Needed: 600 half covers a year for a robot's forearms, rear on the left (described here) and front on the right; wiped daily. Measure from the elbow's sideways axis and the arm's centre line. The front half joins in the arm's mid-plane. The forearm link has a round rim, 80.9 mm across, with M3 threads on both sides 113 below the axis and 8 behind the mid-plane, and one more thread on its crest, 50 above the axis, 11 inboard and 8 behind. The elbow drive runs inboard and ends 54.1 mm from the centre line; its flange, 75 mm across, faces outward. The outer half at the elbow belongs to the upper arm, whose rounded end reaches 50 mm from the axis and past which the forearm folds by 120 degrees. On the inner side the upper arm begins 53 mm above the axis. Below, a fixed trim ring needs the space from 133 mm under the axis. Only knocks load the shell.

The elbow drive sticks out on the inner side, so the shell cannot be a plain tube. It is 43 mm in radius below and swells to 59 mm inboard at the elbow, which leaves 2.4 mm at the seam between its wall and the end of the drive. The top closes as a rounded barrel, 51 mm above the axis.

On the outer side everything from 53 mm below the axis upward is cut away, 3 mm clear of the upper arm's end, with a 30 degree slope for the fold. A 77 mm opening clears the flange.

This double curvature with a clean edge calls for injection moulding; ABS at 2.5 mm is tough enough for knocks. It parts at the mid-plane and has 0.7 degrees of draft at the ends. The screw holes lie across the mould's draw, so they are drilled and countersunk in a jig afterwards.

The lower rim ends 132 mm under the axis, 1 mm short of the trim ring. Two countersunk M3 screws hold it at the link's rim and a third at the crest, so both ends are tied down.

CAD program (CadQuery, mm):

```python
"""Forearm shell A. The origin is where the elbow's axis meets the arm's centre line: x points up the arm, y outboard, and z from the mid-plane into the shell, which is to the rear on the left arm."""

import math
import cadquery as cq


def sin(degrees):
    return math.sin(math.radians(degrees))


def cos(degrees):
    return math.cos(math.radians(degrees))


def tan(degrees):
    return math.tan(math.radians(degrees))


ELBOW_Z = 1123
SHELL = 2.5  # wall of the moulded shells
SHELL_DRAFT = 0.7  # of the shells' ends
SEAM_GAP = 0.3
SHELL_COVE = SHELL / 2  # radius in the shells' inside corners
OVERRUN = 8  # of a shell's room and side windows past its outside
GATE_RELIEF, RELIEF_SKIN = (10, 0.6), 0.9  # length and depth of the room in a shell's rim for the other half's gate, and the skin that hides it
SEAM_OFFSET = 8  # from a shell's seam to its screws
CLEAR = 3.4  # clearance hole of an M3 screw
SUNK_HEAD = 6.72  # ISO 10642: diameter of an M3 head

OUTPUT_WIDTH = 10
CUP_LENGTH = 28
FLANGE_WIDTH = 6
SEAT = -OUTPUT_WIDTH - CUP_LENGTH - FLANGE_WIDTH  # face that sits on the link
A5_FACE = 40
A6_FACE = 962 - ELBOW_Z
FOREARM_R = 43
ELBOW_FOLD = 120
ELBOW_GAP = 53  # from the elbow's axis to the notches
FOREARM_ROWS = [(-132, -43, 43, FOREARM_R, 2), (-102, -43, 43, FOREARM_R, 2), (-72, -44, 43, 43, 2.3), (-46, -51, 43, 43, 4.2), (-24, -59, 43, 43, 6), (51, -59, 43, 43, 6)]
FOREARM_END = 51  # depth of the barrel that closes the elbow's end
GATE = -110  # along the shell's rim
CREST_Z = 14.3
CREST_R = 36.3
ELBOW_RING = 14
FOREARM_RING = 8


def section(x, y0, y1, high, n, lean):
    """Half an oval across x, its top leaning toward +x. n: 2 an ellipse, 6 nearly square; full ones close in for draft."""
    y, half, slope = (y0 + y1) / 2, (y1 - y0) / 2, tan(min(2 * (n - 2), 1.2))
    turns = [k * 180 / 400 for k in range(401)]
    rise = [abs(sin(t)) ** (2 / n) if 0 < k < 400 else 0 for k, t in enumerate(turns)]
    fine = [cq.Vector(x + lean * high * r, y + (half - min(slope * high, 0.6 * half) * r) * math.copysign(abs(cos(t)) ** (2 / n), cos(t)), high * r) for t, r in zip(turns, rise)]
    run = [0]
    for a, b in zip(fine, fine[1:]):
        run.append(run[-1] + (b - a).Length)
    points = [fine[0]]
    for k in range(1, 16):
        s = run[-1] * k / 16
        i = max(j for j, d in enumerate(run) if d <= s)
        points.append(fine[i] + (fine[i + 1] - fine[i]) * ((s - run[i]) / (run[i + 1] - run[i])))
    points.append(fine[-1])
    ways = [cq.Vector(lean * way, -slope, way).normalized() * (run[-1] / 16) for way in (1, -1)]
    return cq.Wire.assembleEdges([
        cq.Edge.makeSpline(points, tangents=ways, parameters=list(range(17)), scale=False),
        cq.Edge.makeLine(points[-1], points[0]),
    ])


def barrel_end(row, depth):
    """Rows that close an end as a barrel about y."""
    x, y0, y1, high, n = row
    y, rows = (y0 + y1) / 2, []
    for f in (0.12, 0.2, 0.3, 0.4, 0.5, 0.6, 0.7, 0.8, 0.87, 0.93, 0.97, 0.99, 1):
        fy = 1 - (1 - f) ** 3 * 0.12
        rows.append((x + depth * (1 - math.sqrt(1 - f * f)), y + (y0 - y) * fy, y + (y1 - y) * fy, high * f, n))
    return rows


def even(rows, count=30):
    """Rows at even steps, on curves that pass through the given ones and never overshoot them."""
    steps = [math.hypot(b[0] - a[0], max(abs(v - u) for u, v in zip(a[1:4], b[1:4]))) for a, b in zip(rows, rows[1:])]
    rates = [[(v - u) / h for u, v in zip(a, b)] for a, b, h in zip(rows, rows[1:], steps)]
    slopes = [rates[0], *([2 * p * q / (p + q) if p * q > 0 else 0 for p, q in zip(a, b)] for a, b in zip(rates, rates[1:])), rates[-1]]
    out = []
    for i in range(count):
        s, k = i * sum(steps) / (count - 1), 0
        while k < len(steps) - 1 and s > steps[k]:
            s, k = s - steps[k], k + 1
        t, h = s / steps[k], steps[k]
        out.append([(1 + 2 * t) * (1 - t) ** 2 * a + t * (1 - t) ** 2 * h * p + t * t * (3 - 2 * t) * b + t * t * (t - 1) * h * q
                    for a, b, p, q in zip(rows[k], rows[k + 1], slopes[k], slopes[k + 1])])
    return out


def half_body(rows, wall=0):
    """A smooth solid through rows (x, y0, y1, height, n). With wall: the room inside it, which runs on past the open end."""
    first, *middle, last = [(x, y0 + wall, y1 - wall, high - wall, n) for x, y0, y1, high, n in rows]
    first = (first[0] - OVERRUN * bool(wall), *first[1:])
    last = (last[0] - wall, *last[1:])
    rows = even([first, *middle, *reversed(barrel_end(last, wall - FOREARM_END))])
    return cq.Solid.makeLoft([section(*row, tan(SHELL_DRAFT) * (1 - 2 * (row[0] - rows[0][0]) / (rows[-1][0] - rows[0][0]))) for row in rows])


def elbow_notch(wall):
    """What the upper arm sweeps: the forearm gives up its outer half."""
    slope = tan(ELBOW_FOLD - 90)
    far, r = 80, SHELL_COVE + wall

    def plan(z):
        x = -(ELBOW_GAP + slope * z + wall * math.hypot(1, slope))
        y = -(0.5 + wall + z * tan(SHELL_DRAFT))
        return (
            cq.Workplane("XY", origin=(0, 0, z))
            .moveTo(far, far)
            .lineTo(x, far)
            .lineTo(x, y + r)
            .threePointArc((x + r - r * cos(45), y + r - r * sin(45)), (x + r, y))
            .lineTo(far, y)
            .close()
            .val()
        )

    return cq.Solid.makeLoft([plan(-1), plan(60)], True)


def coved(body):
    """The room in a shell with its creases rounded, but for those at the parting and round the open end."""
    mouth = body.faces("<X").edges().vals()
    faces = body.faces().vals()

    def crease(edge):
        middle = edge.positionAt(0.5)
        if middle.z <= SEAM_GAP or any(edge.isSame(e) for e in mouth):
            return False
        normals = [face.normalAt(middle) for face in faces if any(edge.isSame(e) for e in face.Edges())]
        return normals[0].getAngle(normals[-1]) > math.radians(30)

    return body.edges().filter(crease).fillet(SHELL_COVE)


outside = cq.Workplane(obj=half_body(FOREARM_ROWS)).cut(elbow_notch(0))
room = coved(cq.Workplane(obj=half_body(FOREARM_ROWS, SHELL)).cut(elbow_notch(SHELL)))
opening = cq.Workplane("XZ", origin=(0, FOREARM_R + OVERRUN, 0)).circle(77 / 2).extrude(FOREARM_R + OVERRUN + 6)
below_seam = cq.Workplane("XY").box(400, 400, 20).translate((0, 0, SEAM_GAP / 2 - 10))

shell = outside.cut(room).cut(opening).cut(below_seam)

# Takes the vestige of the other half's gate, so that the seam closes.
length, depth = GATE_RELIEF
gate_relief = (
    cq.Workplane("XY", origin=(GATE, -FOREARM_R + (2 * SHELL + RELIEF_SKIN) / 2, -1))
    .rect(length, 2 * SHELL - RELIEF_SKIN)
    .extrude(1 + SEAM_GAP / 2 + depth)
    .edges("|Z")
    .fillet(1)
)
shell = shell.cut(gate_relief)

# Holes for ISO 10642 screws, whose heads lie flush at the places.
FOREARM_SCREWS_Z = A6_FACE - SEAT + FOREARM_RING / 2
a = round(math.degrees(math.asin(SEAM_OFFSET / FOREARM_R)))
b = round(math.degrees(math.asin(SEAM_OFFSET / CREST_R)))
screws = [
    cq.Plane(origin=(FOREARM_SCREWS_Z, FOREARM_R * cos(a), FOREARM_R * sin(a)), xDir=(1, 0, 0), normal=(0, cos(a), sin(a))),
    cq.Plane(origin=(FOREARM_SCREWS_Z, -FOREARM_R * cos(a), FOREARM_R * sin(a)), xDir=(1, 0, 0), normal=(0, -cos(a), sin(a))),
    cq.Plane(origin=(CREST_Z + CREST_R * cos(b), A5_FACE + SEAT - ELBOW_RING / 2, CREST_R * sin(b)), xDir=(0, 1, 0), normal=(cos(b), 0, sin(b))),
]
head, hole = SUNK_HEAD / 2, CLEAR / 2
countersink = (
    cq.Workplane("XZ")
    .polyline([(0, 0.5), (head + 0.5, 0.5), (hole, hole - head), (hole, -SHELL - 3), (0, -SHELL - 3)])
    .close()
    .revolve(360, (0, 0, 0), (0, 1, 0))
    .val()
)
for place in screws:
    shell = shell.cut(cq.Workplane(obj=countersink.moved(cq.Location(place))))

result = shell
```
